Each side of a robot's forearm has a belt drive that needs a guard against fingers, dust and drips; with two sides that makes 600 guards a year. With the origin on the wrist axis in the face of the forearm's rim, the rim is 11 mm wide and follows an arc of radius 68 round the origin and one of 60 round u 275, joined by tangents, under a 1 mm gasket. Its M4 threads lie at (−51, ±36), (2, ±62.5), (139, ±58.5), (277, ±54.5) and (329.5, 0). Pulleys 50 mm across turn at the origin and at u 155 on one side or 255 on the other, and their screws reach 19 mm beyond the rim. The arm enters machine doors, so nothing may stand out more than 40 mm.

Both rims are symmetrical about their long axis, and only the second pulley's place differs. A cover with one open room therefore fits either side, and one pattern serves all 600. It is sand cast in A356, which takes the knocks of a machine door.

The height is 24 mm. With a 4 mm top and the squeezed gasket, the pulley screws keep about 2 mm of air. From a 7 mm lip the sides slope in by 22 mm and the top edge is rounded, so that the cover glides off a door frame instead of catching. The pulleys still fit, because they sit well inside the rim.

The lip covers the rim's full 11 mm. Nine 4.5 mm holes pass it, each under an 8 mm recess cut down through the slope, so the screw heads bear flat. Cap screws won't do here: their 4 mm heads would stand about 2 mm out of the slope on the outer side and catch on the door frame. The covers are fitted with M4 x 16 button heads ISO 7380, 7.6 mm across and 2.2 mm high, which lie below the slope in the same recesses and reach 8 mm into the rim. The rim is faced for the gasket and the casting is painted.

CAD program (build123d, mm):

```python
"""Side cover. z = 0 is its gasket face, 0.85 mm outside the face of the forearm's rim once the gasket is squeezed; +Z points away from the forearm."""

import math
from functools import cache
from typing import NamedTuple
from build123d import *

PITCH = {3: 0.5, 4: 0.7, 5: 0.8, 6: 1, 8: 1.25, 10: 1.5, 12: 1.75, 16: 2}
CLEARANCE = {3: 3.4, 4: 4.5, 5: 5.5, 6: 6.6, 8: 9, 10: 11, 12: 13.5, 16: 18}
TAP_RUNOUT = 3  # pitches drilled beyond a blind thread
DRILL_POINT, JIG_POINT = (0.5 / math.tan(math.radians(angle / 2)) for angle in (140, 118))  # the points of carbide and of steel drills, per mm of drill
EDGE_BREAK = 0.5


class Holes(NamedTuple):
    """Like holes in one face, whose normal points out of the metal. kind: drill, tap or ream. head: a counterbore (across, high) over the face. pitch: of a fine thread.
    sunk: how many of a hole's mouths lie open to the hand, and are countersunk."""
    name: str
    face: Plane
    points: list
    d: float
    depth: float
    kind: str = "drill"
    through: bool = False
    head: tuple = None
    pitch: float = None
    point: float = DRILL_POINT
    sunk: int = 0


def facing(way, x=0, y=0, z=0):
    """The plane through x, y, z that faces that way, seen from outside: its second axis is Z, or Y on level faces."""
    normal, across = {"+X": ((1, 0, 0), (0, 1, 0)), "-X": ((-1, 0, 0), (0, -1, 0)), "+Y": ((0, 1, 0), (-1, 0, 0)),
                      "-Y": ((0, -1, 0), (1, 0, 0)), "+Z": ((0, 0, 1), (1, 0, 0)), "-Z": ((0, 0, -1), (-1, 0, 0))}[way]
    return Plane((x, y, z), across, normal)


def polar(r, degrees):
    return r * math.cos(math.radians(degrees)), r * math.sin(math.radians(degrees))


def passing(name, tapped, face, depth, head=None):
    """The clearance holes for the screws of a group of tapped holes."""
    return Holes(name, face, tapped.points, CLEARANCE[tapped.d], depth, through=True, head=head)


CHEEK_OUT = 90
CHEEK_FRONT, CHEEK_REAR, CHEEK_LONG, RIM = 68, 60, 275, 11  # the side frames' radii, the distance between them, their rim
SIDE_COVER_HIGH, SIDE_COVER_WALL, SIDE_COVER_BEVEL, SIDE_COVER_LIP = 24, 4, 22, 7
SIDES = {"+X": 1, "-X": -1}


def round_cheek(inset):
    """The screws of a side cover, from the wrist centre backward."""
    lean = math.degrees(math.asin((CHEEK_FRONT - CHEEK_REAR) / CHEEK_LONG))
    middle = polar((CHEEK_FRONT + CHEEK_REAR) / 2 - inset, 90 - lean)
    half = [polar(CHEEK_FRONT - inset, 145), polar(CHEEK_FRONT - inset, 90 - lean), (CHEEK_LONG / 2 + middle[0], middle[1]), *[(CHEEK_LONG + u, v) for u, v in [polar(CHEEK_REAR - inset, 90 - lean)]]]
    return half + [(CHEEK_LONG + CHEEK_REAR - inset, 0)] + [(u, -v) for u, v in half[::-1]]


SIDE_SCREWS = round_cheek(RIM / 2)
SIDE_HOLES = {way: Holes("side cover holes", facing(way, side * CHEEK_OUT), [(side * u, v) for u, v in SIDE_SCREWS], 4, 10, "tap") for way, side in SIDES.items()}
SIDE_COVER_HOLES = passing("screw holes", SIDE_HOLES["+X"], facing("+Z", z=SIDE_COVER_LIP), SIDE_COVER_LIP, (8, SIDE_COVER_HIGH - SIDE_COVER_LIP))  # for button heads ISO 7380 M4 x 16; cap heads would stand out of the slope


def outline(points):
    """A flat face through points (u, v); a third number rounds that corner."""
    ends = []
    for before, (u, v, *radius), after in zip(points[-1:] + points[:-1], points, points[1:] + points[:1]):
        p = Vector(u, v)
        if radius:
            a, b = (Vector(*before[:2]) - p).normalized(), (Vector(*after[:2]) - p).normalized()
            half = math.radians(a.get_angle(b)) / 2
            back = radius[0] / math.tan(half)
            ends.append((p + a * back, p + (a + b).normalized() * (radius[0] / math.sin(half) - radius[0]), p + b * back))
        else:
            ends.append((p,))
    edges = []
    for here, following in zip(ends, ends[1:] + ends[:1]):
        if len(here) == 3:
            edges.append(Edge.make_three_point_arc(*here))
        if (here[-1] - following[0]).length > 1e-6:
            edges.append(Edge.make_line(here[-1], following[0]))
    face = Face(Wire(edges))
    return face if face.normal_at().Z > 0 else -face


def slab(plane, points, low, high, mode=Mode.ADD, taper=0):
    """Extrudes an outline between two heights over the plane."""
    face = points if isinstance(points, Face) else outline(points)
    extrude(plane.offset(low) * face, high - low, plane.z_dir, taper=taper, mode=mode)


def teardrop(first, second, apart):
    """The outline round two circles of these radii, the second along +u."""
    lean = 90 - math.degrees(math.asin((first - second) / apart))
    a, b = Vector(*polar(first, lean)), Vector(*polar(second, lean)) + Vector(apart, 0)
    c, d = Vector(b.X, -b.Y), Vector(a.X, -a.Y)
    return Face(Wire([Edge.make_three_point_arc(a, (-first, 0), d), Edge.make_line(d, c), Edge.make_three_point_arc(c, (apart + second, 0), b), Edge.make_line(b, a)]))


def drill(*groups):
    for holes in groups:
        r = holes.d / 2
        profile = [(0, holes.head[1]), (holes.head[0] / 2, holes.head[1]), (holes.head[0] / 2, 0)] if holes.head else [(0, 0)]
        profile += [(r + EDGE_BREAK, 0), (r, -EDGE_BREAK)] if holes.sunk else [(r, 0)]
        profile += [(r, EDGE_BREAK - holes.depth), (r + EDGE_BREAK, -holes.depth)] if holes.sunk == 2 else [(r, -holes.depth)]
        if holes.through:
            profile += [(0, -holes.depth)]
        elif holes.kind != "tap":
            profile += [(0, -holes.depth - holes.point * holes.d)]
        else:
            core, more = holes.d - PITCH[holes.d], TAP_RUNOUT * PITCH[holes.d]
            profile += [(core / 2, -holes.depth), (core / 2, -holes.depth - more), (0, -holes.depth - more - holes.point * core)]
        hole = Solid.revolve(Plane.XZ * outline(profile), 360, Axis.Z)
        add([hole.moved(holes.face.location * Pos(*point)) for point in holes.points], mode=Mode.SUBTRACT)


def cheek_frame(inset=0):
    return teardrop(CHEEK_FRONT - inset, CHEEK_REAR - inset, CHEEK_LONG)


@cache
def side_cover_outside():
    with BuildPart() as cover:
        slab(Plane.XY, cheek_frame(), 0, SIDE_COVER_LIP, taper=3)
        extrude(cover.faces().sort_by(Axis.Z)[-1], SIDE_COVER_HIGH - SIDE_COVER_LIP, taper=math.degrees(math.atan2(SIDE_COVER_BEVEL, SIDE_COVER_HIGH - SIDE_COVER_LIP)))
        fillet(cover.edges().group_by(Axis.Z)[-1], 10)
    return cover.part


@cache
def side_cover_room():
    with BuildPart() as room:
        slab(Plane.XY, cheek_frame(RIM), 0, SIDE_COVER_LIP + 2, taper=3)
        extrude(room.faces().sort_by(Axis.Z)[-1], SIDE_COVER_HIGH - SIDE_COVER_WALL - SIDE_COVER_LIP - 2, taper=52)
    return room.part


with BuildPart() as cover:
    add(side_cover_outside())
    add(side_cover_room(), mode=Mode.SUBTRACT)
    drill(SIDE_COVER_HOLES)

result = cover.part
```
